- Corner upright of a printer's frame. One design is to serve all four corners.
- Heights count from its lower end. It stands on the floor sheet, and the roof sheet lies 847 mm higher.
- 30 x 30 mm rails meet two neighbouring sides, flush with the outer faces: along the front or rear at mid-heights 15, 583.5 and 832, along the side at 15 and 832.
- Right posts: a removable side panel is held on the outer face by M4 screws at heights 283.5 and 563.5. The panel's front edge lies 9 mm behind the front post's front face.
- Left posts: a fixed skin covers the outer face.
- Hoisting: a steel plug, 25.9 mm square and 15 mm thick, sits 4 mm below the top end and takes an M10 eye bolt. Two of the four eyes may carry everything: 400 kg x 9.81 / 2 = 1,960 N each.
- Workshop air; 240 a year.

A post has to join rails on two sides, take a lifting plug in its end and hold a panel from outside. Square tube does all three: S235, 30 x 30 x 2 mm, sawn square to 847 mm, drilled, welded and powder coated.

Thirty millimetres matches the rails, so the skins lie flat across the joints. The 2 mm wall leaves a 26 mm bore for the 25.9 mm plug, close enough to weld. Walls only 0.05 mm too thick take up that 0.1 mm of play, and welded tube has a seam bead inside: file the bead off over the top 19 mm, and dress the plug to its post where it still binds. At a panel hole about 205 mm² of steel is left, so hoisting gives 1,960 / 205 = 10 N/mm².

Nobody can reach a nut inside the tube, so the outer wall has two 6 mm countersunk holes for flush M4 rivet nuts. They sit 4.5 mm behind the middle. On the front post that puts the screws 10.5 mm in from the panel's edge; on the middle line it would be 6 mm.

The left posts are the same piece turned over, and the skin hides their unused holes.

The part in build123d (millimetres):

```python
"""Post, drawn about its middle, 423.5 above its lower end. As on a right post, x points outward and y to the rear."""

from functools import cache
from build123d import *

H = 850
T = 1.5
TUBE = 30
TUBE_WALL = 2
TUBE_R = 3
POST_HOLES = (-140, 140)
POST_HOLE_Y = 4.5
LEAD_IN = 0.5
RIVET_HOLE = {4: 6, 5: 7}
X, Y, Z = Vector(1, 0, 0), Vector(0, 1, 0), Vector(0, 0, 1)
AXES = {"x": X, "y": Y, "z": Z}
CUT, O = Mode.SUBTRACT, [(0, 0)]


def about(middle, size):
    return middle - size / 2, middle + size / 2


def spot(axis, level, place):
    u, v = place
    return Vector({"x": (level, u, v), "y": (u, level, v), "z": (u, v, level)}[axis])


def raise_sketch(axis, sketch, span, mode=Mode.ADD):
    """Extrudes a sketch along an axis, between two levels."""
    plane = {"x": Plane.YZ.offset(min(span)), "y": Plane.XZ.offset(-min(span)), "z": Plane.XY.offset(min(span))}[axis]
    extrude(plane.location * sketch, amount=max(span) - min(span), dir=AXES[axis], mode=mode)


def pad(axis, size, r, places, span, mode=Mode.ADD):
    """Rectangles with round corners."""
    with BuildSketch(mode=Mode.PRIVATE) as outline:
        with Locations(*places):
            RectangleRounded(*size, r) if r else Rectangle(*size)
    raise_sketch(axis, outline.sketch, span, mode)


def rod(axis, d, places, span, mode=Mode.ADD):
    with BuildSketch(mode=Mode.PRIVATE) as outline:
        with Locations(*places):
            Circle(d / 2)
    raise_sketch(axis, outline.sketch, span, mode)


def drill(axis, d, places, span):
    rod(axis, d, places, span, CUT)


def bore(axis, d, places, span):
    """A hole for a fit, with a lead-in at span[0]."""
    drill(axis, d, places, span)
    with Locations(*(Plane(spot(axis, span[0], p), z_dir=AXES[axis] * (span[1] - span[0])) for p in places)):
        Cone(d / 2 + LEAD_IN, d / 2, LEAD_IN, align=(Align.CENTER, Align.CENTER, Align.MIN), mode=CUT)


def tube(axis, length, size=TUBE, wall=TUBE_WALL, r=TUBE_R):
    pad(axis, (size, size), r, O, about(0, length))
    pad(axis, (size - 2 * wall, size - 2 * wall), max(r - wall, 0), O, about(0, length), CUT)


def rivet_holes(axis, d, places, side=1):
    """Countersunk holes for flush rivet nuts, in one wall of a frame tube."""
    bore(axis, RIVET_HOLE[d], places, (side * TUBE / 2, 0))


@cache
def make_post():
    with BuildPart() as post:
        tube("z", H - 2 * T)
        rivet_holes("x", 4, [(POST_HOLE_Y, z) for z in POST_HOLES])
    return post.part


result = make_post()
```
